Pull for the drop-down door of a bench instrument, along the door's free edge. Sizes in mm from the hinge axis with the door lying open: x from the middle, y outward, z up; the user stands on the −z side when it is shut.
- Door frame: 350 wide, outer face z −9.5, ends at y 222.5; M3 screws at x 0 and ±150, y 216.5. The pane ends at y 209.5.
- The shut door rests on the housing at z 8 through this part.
- A 6 x 2 magnet at x 0, y 245.5 faces a catch magnet level with z 8; the two must not strike each other.
- Two 8 x 3 magnets at x −123 and −63 work reed switches behind the fascia, whose underside is at y 260. They sit within 6 of it.
- Room: x ±176.
- Fingers pull it open from the front; it must stand 50 N.
- Yearly number: 300.

The same section serves over the door's whole 350 mm, so the handle is a sawn length of 6063-T6 extrusion. 300 doors take 105 m a year. The section is open, which needs no core in the die, and its walls are an even 3 mm or so.

A web 3.5 mm thick lies on the frame and takes three countersunk screws. From there the profile slopes back to the face that rests on the housing, then returns to the front as a hook. Fingers enter through a 20 mm gap and find 15 mm of depth behind a 10 mm lip. With 50 N over a hand's 80 mm the lip sees 50 x 10 / (80 x 3² / 6) = 4 MPa.

The 6 mm magnet's seat is 2.2 mm deep, so the magnet stays 0.2 mm below the face and never strikes its partner. The reed magnets are bonded inside the 3 mm outer wall, 6 mm from the fascia. Aluminium lets their field through; steel would divert it.

The model, in OpenSCAD:

```openscad
// Handle, from the hinge axis with the door lying open. Here y runs inward: the brief's y 216.5 is -216.5.

$fn = 96;
eps = 0.01;

DOOR_W = 350;
DOOR_L = 257;
DOOR_T = 6;
DOOR_FACE = -3.5;
DOOR_BACK = DOOR_FACE - DOOR_T;
HANDLE_FROM = 210;
HANDLE_WEB = 223;
HANDLE_TOP = 8;
CATCH = 245.5;
MAGNET_SEAT = [6.1, 2.2];  // diameter, depth

HANDLE_SCREWS = [for (x = [-150, 0, 150]) [x, -216.5, DOOR_BACK - 3.5]];

// y, z and, for a rounded corner, its radius
HANDLE_SECTION = [
    [-HANDLE_FROM, DOOR_BACK],
    [-HANDLE_WEB, DOOR_BACK],
    [-237, HANDLE_TOP, 3],
    [-DOOR_L, HANDLE_TOP, 3],
    [-DOOR_L, -13, 2],
    [-244, -13, 1],
    [-244, -10, 1],
    [3 - DOOR_L, -10, 1],
    [3 - DOOR_L, HANDLE_TOP - 3, 1],
    [-238.5, HANDLE_TOP - 3, 1],
    [-224, -13, 2],
    [-HANDLE_FROM, -13, 1]
];

function xy(p) = [p[0], p[1]];
function unit(v) = v / norm(v);

// The arc of radius r that rounds corner p between its neighbours a and b.
function arc(a, p, b, r) =
    let (
        u = unit(a - p),
        v = unit(b - p),
        half = acos(u * v) / 2,
        centre = p + unit(u + v) * r / sin(half),
        start = p + u * r / tan(half) - centre,
        from = atan2(start[1], start[0]),
        sweep = (180 - 2 * half) * sign(v[0] * u[1] - u[0] * v[1]),
        steps = ceil($fn * abs(sweep) / 360)
    )
    [for (i = [0 : steps])
        let (angle = from + sweep * i / steps)
        centre + r * [cos(angle), sin(angle)]];

// A polygon whose corners [x, y, radius] are rounded.
module outline(points) {
    n = len(points);
    polygon([
        for (i = [0 : n - 1])
            let (p = points[i])
            each len(p) > 2
                ? arc(xy(points[(i + n - 1) % n]), xy(p), xy(points[(i + 1) % n]), p[2])
                : [p]
    ]);
}

// A countersunk hole that goes up from its wide end.
module countersink_hole(r, sink_r, depth) {
    translate([0, 0, -eps]) {
        cylinder(h = depth + eps, r = r);
        cylinder(h = sink_r + eps, r1 = sink_r + eps, r2 = 0);
    }
}

difference() {
    translate([-DOOR_W / 2, 0, 0])
        rotate([90, 0, 90])
            linear_extrude(DOOR_W)
                outline(HANDLE_SECTION);

    // its floor sets the magnet 0.2 below the face
    translate([0, -CATCH, HANDLE_TOP - MAGNET_SEAT[1]])
        cylinder(h = MAGNET_SEAT[1] + eps, d = MAGNET_SEAT[0]);

    for (spot = HANDLE_SCREWS)
        translate(spot)
            countersink_hole(1.7, 3.4, 4);
}
```
